A rack of six full sample vessels, 95 N in all, rides on this floor of a pull-out drawer. Take the middle of the drawer front's outside, level with the rack's underside, as datum, with y rearward. The 2 mm front panel is joined at y = 2. Two ball slides, whose moving faces are 170 mm apart, are screwed on with M4 at y = 41 and 246, 22 below. Between the slides stands a fixed channel, 140 mm wide inside, through which the rear of the drawer travels; the screws of the slides' fixed rails stand 3 mm into it on each side, 22 below. Two locating pins for the rack sit on the centre line at y = 47 and 247, each on an M4 screw. At y = 280, 22 below, the drawer presents a magnet's strike at x = 45, a lock pin at x = -45, both on M4, and a metal target for a proximity switch at x = 0. Drawers repeat every 200 mm. Water drips on it. The yearly number is 120.

One blank of 2 mm 5052 gives the floor and all the mounting faces, with three flanges bent down. The side flanges are 170 mm apart inside, to meet the slides, and 36 mm deep, so the screw line 22 mm below lies well within them. Each has two 5.4 mm holes for M4 clinch nuts, because 2 mm of sheet holds fewer than three turns of an M4 thread.

The rear flange ends at y = 280 and carries strike and lock pin in 4.5 mm holes; its plain middle is the switch's target. It is only 126 mm wide, which leaves 7 mm on each side as it travels through the channel, and 4 mm where it passes the screws' ends. The side flanges stop at y = 276, so the corners stay open and the three bends do not meet. Two 4.5 mm holes in the floor take the rack pins' screws. The tray is welded to the drawer's front, then powder coated against drips.

The part in CadQuery (millimetres):

```python
"""Drawer tray."""

import cadquery as cq

T = 2  # sheet thickness
BEND_R = 2
CLEAR = {3: 3.4, 4: 4.5, 5: 5.5, 6: 6.6}
CLINCH = {3: (4.2, 6.3, 1.5), 4: (5.4, 7.9, 2)}  # shank, body, height
RUNNER_Y = 6
RUNNER_Z = -22
TRAY_W, TRAY_L, TRAY_H, TRAY_TAB = 174, 280, 36, 126
PIN_Y = 100
CATCH_X = 45
LOCK_X = -45
RACK_Y = 147
BALL_BEARING_SLIDE_DX = [35, 125, 240]  # screw holes of the drawer rail, back from the front end

TRAY_HOLES = BALL_BEARING_SLIDE_DX[::2]

half, corner = TRAY_W / 2, T + BEND_R

channel = (
    cq.Workplane("XZ", origin=(0, T, 0))
    .moveTo(-half, -TRAY_H)
    .lineTo(-half, -corner)
    .tangentArcPoint((corner, corner))
    .lineTo(half - corner, 0)
    .tangentArcPoint((corner, -corner))
    .lineTo(half, -TRAY_H)
    .lineTo(half - T, -TRAY_H)
    .lineTo(half - T, -corner)
    .tangentArcPoint((-BEND_R, BEND_R))
    .lineTo(corner - half, -T)
    .tangentArcPoint((-BEND_R, -BEND_R))
    .lineTo(T - half, -TRAY_H)
    .close()
    .extrude(-(TRAY_L - T - corner))
)

# the proximity switch looks at its rear flange
flange = (
    cq.Workplane("YZ", origin=(-TRAY_TAB / 2, 0, 0))
    .moveTo(T, 0)
    .lineTo(TRAY_L - corner, 0)
    .tangentArcPoint((corner, -corner))
    .lineTo(TRAY_L, -TRAY_H)
    .lineTo(TRAY_L - T, -TRAY_H)
    .lineTo(TRAY_L - T, -corner)
    .tangentArcPoint((-BEND_R, BEND_R))
    .lineTo(T, -T)
    .close()
    .extrude(TRAY_TAB)
)

rail_holes = (
    cq.Workplane("YZ", origin=(-half, 0, 0))
    .pushPoints([(RUNNER_Y + y, RUNNER_Z) for y in TRAY_HOLES])
    .circle(CLINCH[4][0] / 2)
    .extrude(TRAY_W)
)
pin_holes = (
    cq.Workplane("XY")
    .pushPoints([(0, RACK_Y - PIN_Y), (0, RACK_Y + PIN_Y)])
    .circle(CLEAR[4] / 2)
    .extrude(-T)
)
lock_holes = (
    cq.Workplane("XZ", origin=(0, TRAY_L, 0))
    .pushPoints([(CATCH_X, RUNNER_Z), (LOCK_X, RUNNER_Z)])
    .circle(CLEAR[4] / 2)
    .extrude(T)
)

result = channel.union(flange).cut(rail_holes).cut(pin_holes).cut(lock_holes)
```
